The first arm of a demolition robot is a box of two side plates, 64 mm apart inside, with a 40 mm boss through both at each end, 565 mm apart. This part closes the box at the rear; the sides reach 40 mm behind the line through the bosses. The front is closed 38 mm from that line between 240 and 428 mm from the lower boss, and slants in to 11 mm at that boss and 3 mm at the upper one. Slewing twists the arm with up to 1.2 kN m. With the arm folded, a cylinder's valve block dips between the sides: measured along the line from the lower boss, it comes to 30 mm from the line at 470 and 24 mm at 522. The arm works outdoors and gets wet. 150 are made a year.

A box resists twist only if it is closed all the way, so this wall runs from boss to boss and is welded to both bosses and both sides. It is 5 mm S355, laser-cut 64 wide and bent.

Over the middle it lies 32 behind the line. With the front wall at 38, the box encloses about 70 × 70 mm, and 1.2 kN m gives 1,200,000 / (2 × 4,900 × 5) = 24 MPa of shear. The sides stand at least 5 mm proud there, which leaves a corner for the weld.

A straight wall would hit the valve block. From 330 on, the wall therefore slants in to 9 from the line, which leaves about 10 mm to the block. The front slants in as well, so the box is narrowest where both walls end at the upper boss, 12 mm apart. Even if the boss takes none of the twist, that gives 1,200,000 / (2 × 70 × 12 × 5) = 143 MPa, below the 205 MPa at which S355 yields in shear. At the foot it slants in to meet the lower boss. Both bends are under 7°. A 6 mm hole near the foot vents the box during welding and drains it afterwards. The folded arm leans at 49°, so water gathers in the corner at the boss. The hole therefore sits 12 mm from the wall's lower end, where less than 1 cm³ stays below it, and the 9 mm of wall under its edge leave room for the weld to the boss. At 30 mm from that end, its edge would lie 19 mm above the corner, and about 10 cm³ would stay.

The part in CadQuery (millimetres):

```python
"""Arm 1 back."""

import math
import cadquery as cq

ARM1_LEAN = 49
ARM1_VENT_D = 6
ARM1_VENT_AT = 12  # from the wall's lower end, close to the corner where water gathers
ARM_W = 76
SIDE_T = 6
FLANGE_T = 5
BEND_R = 10


def along(origin, angle, ahead, left=0):
    """The point so far ahead of origin at an angle, and so far to the left of that line."""
    c, s = math.cos(math.radians(angle)), math.sin(math.radians(angle))
    return (origin[0] + ahead * c - left * s, origin[1] + ahead * s + left * c)


def heading(a, b):
    return math.degrees(math.atan2(b[1] - a[1], b[0] - a[0]))


def turn_at(a, b, c):
    return (heading(b, c) - heading(a, b) + 180) % 360 - 180


def beside(points, distance):
    """A line of points moved to its left."""
    turns = [0, *map(turn_at, points, points[1:], points[2:]), 0]
    ways = [heading(*points[:2]), *map(heading, points, points[1:])]
    return [
        along(p, way + turn / 2, 0, distance / math.cos(math.radians(turn / 2)))
        for p, way, turn in zip(points, ways, turns)
    ]


def on_arm1(ahead, left):
    return along((0, 0), ARM1_LEAN, ahead, left)


def upright_at(point):
    """Selects the edge along z through a point of the section."""
    return cq.selectors.NearestToPointSelector((*point, 0))


def make_arm1_back():
    """Set in at its top, to clear the cylinder's valve block. It is welded to both bosses, and its hole vents and drains the box. Zero is the middle of the lower boss, and the line through the bosses leans 49 degrees up from x"""
    foot, knee = on_arm1(5, -22), on_arm1(130, -32)
    middle = [foot, knee, on_arm1(330, -32), on_arm1(546, -9)]
    right, left = beside(middle, -FLANGE_T / 2), beside(middle, FLANGE_T / 2)
    # both bends turn left, so the left side is the inside
    flange = (
        cq.Workplane("XY")
        .polyline(right + left[::-1])
        .close()
        .extrude(ARM_W / 2 - SIDE_T, both=True)
        .edges(upright_at(left[1]) + upright_at(left[2]))
        .fillet(BEND_R)
        .edges(upright_at(right[1]) + upright_at(right[2]))
        .fillet(BEND_R + FLANGE_T)
    )
    lean = heading(foot, knee)
    wall = cq.Plane(
        origin=(*along(foot, lean, ARM1_VENT_AT), 0),
        xDir=(0, 0, 1),
        normal=(*along((0, 0), lean, 0, 1), 0),
    )
    vent = cq.Workplane(wall).circle(ARM1_VENT_D / 2).extrude(FLANGE_T, both=True)
    return flange.cut(vent)


result = make_arm1_back()
```
